When the wearer of our leg exoskeleton rests, the left shin leans forward into a metal shell. We need the pad between them.

The shell's inside is a cylinder of 66 mm radius with an upright axis. Measure angles round that axis, from the strut on the leg's inner side toward the front, and heights from the knee axis. The shell covers 0 to 160 degrees. Beside the strut it reaches from about 200 to 85 mm below the knee, and in front from about 150 to 42. From 72 mm below the knee upward it flares away from the leg. The covered strut fills the first few degrees. At 148 degrees two rivet heads, 7 mm wide and 2.4 mm high, stand on the shell's inside, 122 and 134 mm below the knee. The pad may pass the shell's edge by 10 mm.

Allow 660 N on it, through trousers, for long spells. It gets sweaty, and the user must be able to pull it off and replace it by hand. 200 a year.

Comfort depends on area. The pad runs from 22 degrees, clear of the strut, for about 120 mm round the shin and is roughly 90 to 110 mm high. That is some 12,300 mm2, but it curves round the leg. Seen from the front, its inner face is 92 mm wide and covers some 9,500 mm2, so 660 N presses with about 0.07 MPa, or 0.09 if the free upper edge bears nothing.

That is over four times blood pressure (about 0.016 MPa), so long unbroken spells at the full 660 N are not met. Merely to come down to blood pressure would take some 41,000 mm2, more than the front of a shin offers. The wearer must stand up and ease the shin every few minutes, and the instructions must say so. That falls short of the brief, and no pad in this shell can cure it. The lead engineer must choose: accept these breaks, or have the lasting force on the shin cut to some 40 N (9,500 mm2 x 0.004 MPa, about the pressure in the skin's capillaries). At 150 N the pad would still press with full blood pressure and stop the flow.

It is closed-cell EVA foam, which soaks up no sweat, in a grade that 0.09 MPa squeezes by less than half. It is 10 mm thick, cut from flat sheet and warm-formed to the shell's 66 mm radius. Left flat, it would push back at its ends and peel. A foam mould would buy nothing here, since the thickness is the same everywhere.

The outline follows the shell: low beside the strut, rising toward the front. The pad stays cylindrical where the shell flares, so its upper edge stands free of the metal and gives first when the shin tips into it. All corners are rounded, so they don't catch on trousers when the leg goes in. The back is left plain for hook-and-loop tape.

CAD program (build123d, mm):

```python
"""Left shin pad. z is the height from the knee axis and y points forward; the shell's axis stands at x = -62.2, y = 20.

The pad is drawn for the right leg, with that axis at x = 62.2, and mirrored at the end.
"""

from cmath import rect
from functools import cache
from math import radians
from build123d import *

FRAME_W = 40
MOUTH_X = -3.8
SHIN_T = 5
SHIN_X = MOUTH_X - SHIN_T
SHIN_R = 71
SHIN_AXIS = (SHIN_X + SHIN_R, FRAME_W / 2)
SHIN_PAD_T, SHIN_PAD_ARC = 10, (22, 140)
SHIN_PAD = [(0, -172, 10), (40, -152, 60), (121, -142, 10), (121, -42, 14), (52, -38, 50), (0, -84, 10)]  # along the pad, z
SEAM_W = 0.5


def outline(corners):
    """A polygon through corners (u, v) or (u, v, radius)."""
    with BuildSketch() as sketch:
        Polygon(*[corner[:2] for corner in corners], align=None)
        for u, v, *radius in corners:
            if radius:
                fillet(sketch.vertices().sort_by_distance((u, v))[0], radius[0])
    return sketch.sketch


def trimmed(solid, fences, inside):
    """What lies round the point inside once the fences have cut the solid."""
    for fence in fences:
        solid = min(solid.split(fence, Keep.ALL), key=lambda part: part.distance_to(inside))
    return solid


def turn(angle, radius):
    return abs(radians(angle)) * radius, (1 if angle > 0 else -1) / radius


def length_of(route):
    return sum(length for length, _ in route[2])


def walk(route, distance, left=0):
    """The point and heading at a distance along a route, and so far to its left."""
    point, heading, steps = route
    for length, curvature in steps:
        step = min(max(distance, 0), length)
        swing = rect(1, step * curvature)
        point += heading * ((swing - 1) / (1j * curvature) if curvature else step)
        heading, distance = heading * swing, distance - step
    return point + heading * (distance + 1j * left), heading


def stretch(route, first, last, left=0):
    """A part of a route, shifted to its left."""
    steps, begin = [], 0
    for length, curvature in route[2]:
        share = min(last, begin + length) - max(first, begin)
        if share > 1e-6:
            steps.append((share * (1 - curvature * left), curvature / (1 - curvature * left)))
        begin += length
    return *walk(route, first, left), steps


def backward(route):
    point, heading = walk(route, length_of(route))
    return point, -heading, [(length, -curvature) for length, curvature in reversed(route[2])]


def run_on(route, more):
    *steps, (length, curvature) = route[2]
    return *route[:2], [*steps, (length + more, curvature)]


def on_route(route, distance, left=0, z=0):
    point = walk(route, distance, left)[0]
    return Vector(point.real, point.imag, z)


def band_section(route, thickness):
    with BuildSketch() as section:
        with BuildLine():
            begin = 0
            for length, curvature in route[2]:
                for left in (-thickness / 2, thickness / 2):
                    a, middle, b = (on_route(route, begin + length * share, left) for share in (0, 0.5, 1))
                    ThreePointArc(a, middle, b) if curvature else Line(a, b)
                begin += length
            for end in (0, begin):
                Line(on_route(route, end, -thickness / 2), on_route(route, end, thickness / 2))
        make_face()
    return section.sketch


def wrapped(route, thickness, pattern, left=0):
    """A flat pattern (along the route, z) laid on the route, or so far to its left."""
    box, face = pattern.bounding_box(), pattern.face()
    with BuildPart() as blank:
        middle = run_on(backward(run_on(stretch(route, 0, length_of(route), left), 2)), 2)
        extrude(Pos(0, 0, box.min.Y - 2) * band_section(middle, thickness), amount=box.size.Y + 4)

    def wall(edge):
        count = max(8, int(edge.length / 3))
        points = [edge @ (i / count) for i in range(count + 1)]
        sides = [Edge.make_spline([on_route(route, p.X, left + side, p.Y) for p in points], parameters=list(range(count + 1))) for side in (-thickness, thickness)]
        return Face.make_surface_from_curves(*sides)

    rim = face.outer_wire().edges().sort_by(Axis.Y)[-1] @ 0.5
    return trimmed(blank.solid(), [Shell([wall(edge) for edge in wire.edges()]) for wire in face.wires()], on_route(route, rim.X, left, rim.Y - SEAM_W / 2))


def shin_pad_route():
    r, (first, last) = SHIN_R - SHIN_T - SHIN_PAD_T / 2, SHIN_PAD_ARC
    outward = rect(1, radians(180 - first))
    return complex(*SHIN_AXIS) + r * outward, -1j * outward, [turn(first - last, r)]


@cache
def make_right_shin_pad():
    with BuildPart() as pad:
        add(wrapped(shin_pad_route(), SHIN_PAD_T, outline(SHIN_PAD)))
    return pad.part


piece = make_right_shin_pad()

result = mirror(piece, Plane.YZ)
```
